A ball screw hangs in a pair of angular-contact bearings, 28 mm outside, pressed into a bore in an aluminium block. The robot's weight pushes them onto the bore's ledge. When the leg hangs, or the drive pulls a caught foot upward, they are pushed out instead, with up to 4.4 kN. Hold them in.

Measured from the block's top face:
- The upper bearing's face lies 4 mm down the 28 mm bore. Only its outer ring may be pressed; inside 23.7 mm its seal lies 0.3 mm back.
- A lock nut on the screw, 20.8 mm across its corners, turns in the middle and stands up 4 mm above the face.
- A pulley turns 7 mm above the face.
- The block may be tapped; there is room within a 60 mm circle.

It has to come off for bearing changes. Ten a year.

The clamping force must go into the outer rings, not into the block's face. So a spigot, 27.96 mm across and 4.2 mm long, reaches down the 4 mm to the bearing, and the flange stays 0.2 mm clear of the block. Lengths can then vary a little and the rings are still held tight.

The 23 mm bore leaves about 1 mm round the turning lock nut.

The flange is 46 mm across and 3 mm thick. Three M3 screws on a 36 mm circle are countersunk into it, so the top stays flat at 3.2 mm, well under the pulley. At 4.4 kN each screw takes 1.47 kN, or 290 MPa on its 5 mm² stress area, which class 10.9 bears.

It is a plain turned ring in 7075, drilled and countersunk afterwards.

The model, in build123d:

```python
"""Bearing retainer."""

import math
from functools import cache
from build123d import *

CLEAR = {2.5: 2.9, 3: 3.4, 4: 4.5, 5: 5.5, 6: 6.6}
SUNK_HEAD = {3: (6.72, 2), 4: (8.96, 2.5)}  # ISO 10642: head, key
SLIP = 0.04  # off a pilot's diameter
LEAD_IN = 0.5
TRAY = 28
THRUST_TOP = -32
THRUST_D = 28
RETAINER_PCD = 36
RETAINER_GAP = 0.2
Z = Vector(0, 0, 1)
UNDER = (Align.CENTER, Align.CENTER, Align.MAX)
CUT = Mode.SUBTRACT


def polar(r, angle):
    return r * math.cos(math.radians(angle)), r * math.sin(math.radians(angle))


def on(out, points):
    """Places at these points of a face that looks along out."""
    return [Plane(origin=p, z_dir=out).location for p in points]


def circle_of(count, pcd, z, out=Z, first=0, about=(0, 0)):
    spots = [polar(pcd / 2, first + 360 * k / count) for k in range(count)]
    return on(out, [(about[0] + x, about[1] + y, z) for x, y in spots])


def turned(*points, mode=Mode.ADD, at=Pos()):
    """Revolves a section about Z. A point is (diameter, z), or (diameter, z, chamfer)."""
    corners, spots = [], [Vector(p[0] / 2, p[1]) for p in points]
    for k, (p, spot) in enumerate(zip(points, spots)):
        corners += [spot + (spots[j % len(spots)] - spot).normalized() * p[2] for j in (k - 1, k + 1)] if len(p) > 2 else [spot]
    with BuildSketch(Plane.XZ, mode=Mode.PRIVATE) as section:
        Polygon(*corners, align=None)
    revolve(at * section.sketch, Axis.Z.located(at), mode=mode)


def drill(places, d, depth):
    with Locations(*places):
        Cylinder(d / 2, depth, align=UNDER, mode=CUT)


def countersink(places, m, depth):
    drill(places, CLEAR[m], depth)
    with Locations(*places):
        Cone(0, SUNK_HEAD[m][0] / 2, SUNK_HEAD[m][0] / 2, align=UNDER, mode=CUT)


@cache
def make_retainer():
    """Its spigot clamps the outer rings; its flange stands clear of the block.

    z = 0 is the flange's underside, 0.2 mm above the block's top face.
    """
    spigot_end = THRUST_TOP + TRAY - RETAINER_GAP
    with BuildPart() as ring:
        turned((23, 3), (RETAINER_PCD + 10, 3), (RETAINER_PCD + 10, 0), (THRUST_D - SLIP, 0), (THRUST_D - SLIP, spigot_end, LEAD_IN), (23, spigot_end))
        countersink(circle_of(3, RETAINER_PCD, 3, first=60), 3, 3)
    return ring.part


result = make_retainer()
```
